A cabinet of slotted profile carries a vacuum chamber on uprights. Along the top of each side, one rail joins the front post to the rear post. Sizes in mm from the front post's rear face.

- The posts are of 40 square profile, 720 apart, with slots 8.2 wide between lips 4.5 thick, and 20 wide behind them. They take the heads of M8 button screws, which are turned through holes in the posts.
- Two cross rails meet this rail from inside, with their axes at 170 and 428. Each has an M8 button screw in its end, key size 5, its head 4.5 off the end.
- The cross rail at 428 bears the tall uprights and brings 1.6 kN down on each side rail.
- Cover sheets and corner brackets are to be fixed anywhere along it, outside, inside and on top.
- The frame is put together singly, without a jig or welding.
- 60 a year, for dry rooms.

Fixing things anywhere along the rail calls for slots, so it is the same 40 mm square aluminium profile as the posts, sawn to 720 mm. Its faces then lie flush with theirs, and the covers lie flat.

The load at 428 mm bends it with 1,600 x 428 x 292 / 720 = 278,000 N mm. The section's modulus is about 5,260 mm³, so the stress is 53 MPa, well within what 6063-T6 bears.

Both ends are tapped M8 in the profile's core, 20 mm deep. The screws there stand out by the slot's lip, so their heads slide into the posts' slots and are then tightened. Nothing needs a jig.

The cross rails' screws slide into this rail's inner slot in the same way. Once there, their heads are hidden, so holes of 6 mm go right through the rail at 170 and 428. A key of 5 measures 5.8 across its corners and just passes. The holes lie at half height, where bending hardly stresses the metal.

The model, in build123d:

```python
"""Upper side rail, stood on its front end.

z runs to the rear from the front post's rear face, and x across the cabinet.
MAST_Y and TOP_CROSS_YS count from the cabinet's front, 40 before that face.
"""

import functools
from build123d import *

RIGHT = (1, 0, 0)
AFT = (0, 1, 0)
UP = (0, 0, 1)
HANG = (Align.CENTER, Align.CENTER, Align.MAX)
PROFILE, PROFILE_R, PROFILE_CORE, PROFILE_VOID, VOID_PITCH = 40, 3, 6.8, 6, 30
SLOT, SLOT_LIP, SLOT_DEEP, SLOT_ROOM, SLOT_FLOOR = 8.2, 4.5, 12.2, 20, 12
HALF = PROFILE / 2
KEY_HOLE = 6
RAIL_THREAD = 20
CAB_D = 800
SIDE_RAIL_L = CAB_D - 2 * PROFILE
MAST_Y = 468
TOP_CROSS_YS = (210, MAST_Y)


def at(point, way=UP, across=None):
    """A place whose z points along way, and its x along across."""
    return Plane(point, x_dir=across or (AFT if way[0] else RIGHT), z_dir=way).location


FLIP = Rot(180, 0, 0)


def both_sides(half):
    """A closed outline from its right half."""
    return [*half, *[(-x, y) for x, y in reversed(half)]]


def bore(d, depth):
    """A blind hole from each current place along its -z."""
    Cylinder(d / 2, depth, align=HANG, mode=Mode.SUBTRACT)


@functools.cache
def profile_section():
    """Aluminium profile 40 x 40 with four slots of 8."""
    lip, floor = HALF - SLOT_LIP, HALF - SLOT_DEEP
    slot = both_sides([(SLOT_FLOOR / 2, floor), (SLOT_ROOM / 2, floor + (SLOT_ROOM - SLOT_FLOOR) / 2), (SLOT_ROOM / 2, lip), (SLOT / 2, lip), (SLOT / 2, HALF)])
    with BuildSketch() as sketch:
        RectangleRounded(PROFILE, PROFILE, PROFILE_R)
        with PolarLocations(0, 4):
            Polygon(*slot, align=None, mode=Mode.SUBTRACT)
        with GridLocations(VOID_PITCH, VOID_PITCH, 2, 2):
            Rectangle(PROFILE_VOID, PROFILE_VOID, mode=Mode.SUBTRACT)
        Circle(PROFILE_CORE / 2, mode=Mode.SUBTRACT)
    return sketch.sketch


cross_ys = TOP_CROSS_YS

with BuildPart() as rail:
    extrude(profile_section(), amount=SIDE_RAIL_L)
    with Locations(*[at((0, 0, y - PROFILE), RIGHT) for y in cross_ys]):
        Cylinder(KEY_HOLE / 2, PROFILE, mode=Mode.SUBTRACT)  # key holes for the cross rails' screws
    with Locations(FLIP, Pos(0, 0, SIDE_RAIL_L)):
        bore(8, RAIL_THREAD)

result = rail.part
```
